Please design the first pinion of a model servo's gear train. It sits on the motor's knurled 0.8 mm shaft, turns at up to 19,000 rpm in both directions and passes on 1.25 mN m at stall.

Heights are from the motor's front face. The motor's nose, 3 mm across, reaches 0.45 mm; the shaft ends at 2.5 mm; another wheel sweeps over it at 3.15 mm. The mating wheel is nylon, with 31 teeth of module 0.2, 25 degrees, profile shift -0.4 and tip radius 3.25 mm. It stands 3.9 mm away and occupies 0.95 to 1.65 mm.

Motor and pinion go together into the case through a 3.0 mm hole. The case is nylon and grows by 0.7% from dry to damp. Expect -10 to 50 °C and silicone grease. We build 200,000 a year.

Centre distance and mating wheel fix eight teeth: 2 x 3.9 / 0.2 - 31. At 25 degrees a full-depth pinion under about 11 teeth is undercut, so I shift the profile by +0.4 module.

It is moulded in nylon, so that the pair swells with the case and its mesh stays the same in damp air. The bore is 0.76 mm for the 0.8 mm shaft. The press fit stretches a rim of only 0.22 mm under the teeth, and the teeth grow outward with it. They are therefore thinned, and their tips shortened.

The teeth are 1.45 mm long, enough to cover the wheel's 0.7 mm face with room at both ends. Above them a plain round crown, 1.18 mm across and 0.5 mm high, takes the press tool and the moulding gate, so neither touches a tooth. The shaft runs right through and backs the teeth. The tip diameter is 2.1 mm, which passes the 3.0 mm hole.

CAD program (CadQuery, mm):

```python
"""Motor pinion. z = 0 is its underside, 0.55 above the motor's front face. The shaft runs right through, and backs the teeth. The round crown takes the press and the gate."""

import math
import cadquery as cq

SMALL_LEAD_IN = 0.1
PRESS = 0.04
MODULE, TEETH, SHIFT, PINION_ADDENDUM, WHEEL_ADDENDUM, THINNING = 0.2, 8, 0.4, 0.82, 1.16, 0.13
PRESSURE_ANGLE, ROOT_GAP, ROOT_ROUND = 25, 0.22, 0.25  # the last two in modules
PINION_HUB_D = 1.18
PINION_HUB_H = 0.5
PINION_H = 1.95
MOTOR_SHAFT_D = 0.8


def polar(radius, degrees):
    return radius * math.cos(math.radians(degrees)), radius * math.sin(math.radians(degrees))


def teeth():
    """An involute gear's outline, with one tooth on +x. The roots are fully round, and no deeper than the mate needs."""
    angle = math.radians(PRESSURE_ANGLE)
    pitch_r = MODULE * TEETH / 2
    base_r = pitch_r * math.cos(angle)
    root_r = pitch_r + MODULE * (SHIFT - WHEEL_ADDENDUM - ROOT_GAP)
    tip_r = pitch_r + MODULE * (SHIFT + PINION_ADDENDUM)
    round_r = root_r + MODULE * ROOT_ROUND

    def half_tooth(radius):
        roll = math.acos(min(1, base_r / radius))
        return math.degrees((math.pi / 2 + 2 * SHIFT * math.tan(angle) - THINNING) / TEETH + math.tan(angle) - angle - math.tan(roll) + roll)

    flank = [base_r + (tip_r - base_r) * share for share in (0, 0.2, 0.55, 1)]
    pitch, foot = 360 / TEETH, half_tooth(base_r)
    outline = cq.Workplane("XY").moveTo(*polar(round_r, -foot))
    for centre in (k * pitch for k in range(TEETH)):
        rising = [polar(radius, centre - half_tooth(radius)) for radius in flank]
        falling = [polar(radius, centre + half_tooth(radius)) for radius in reversed(flank)]
        outline = (
            outline.lineTo(*rising[0])
            .spline(rising[1:], includeCurrent=True)
            .lineTo(*falling[0])
            .spline(falling[1:], includeCurrent=True)
            .lineTo(*polar(round_r, centre + foot))
            .threePointArc(polar(root_r, centre + pitch / 2), polar(round_r, centre + pitch - foot))
        )
    return outline.close()


bore = MOTOR_SHAFT_D - PRESS
result = (
    teeth()
    .extrude(PINION_H - PINION_HUB_H)
    .faces(">Z").workplane(origin=(0, 0, 0))
    .circle(PINION_HUB_D / 2)
    .extrude(PINION_HUB_H)
    .faces(">Z").workplane(origin=(0, 0, 0))
    .hole(bore)
    .faces("<Z")
    .edges(cq.selectors.NearestToPointSelector((0, 0, 0)))
    .chamfer(SMALL_LEAD_IN)
)
```
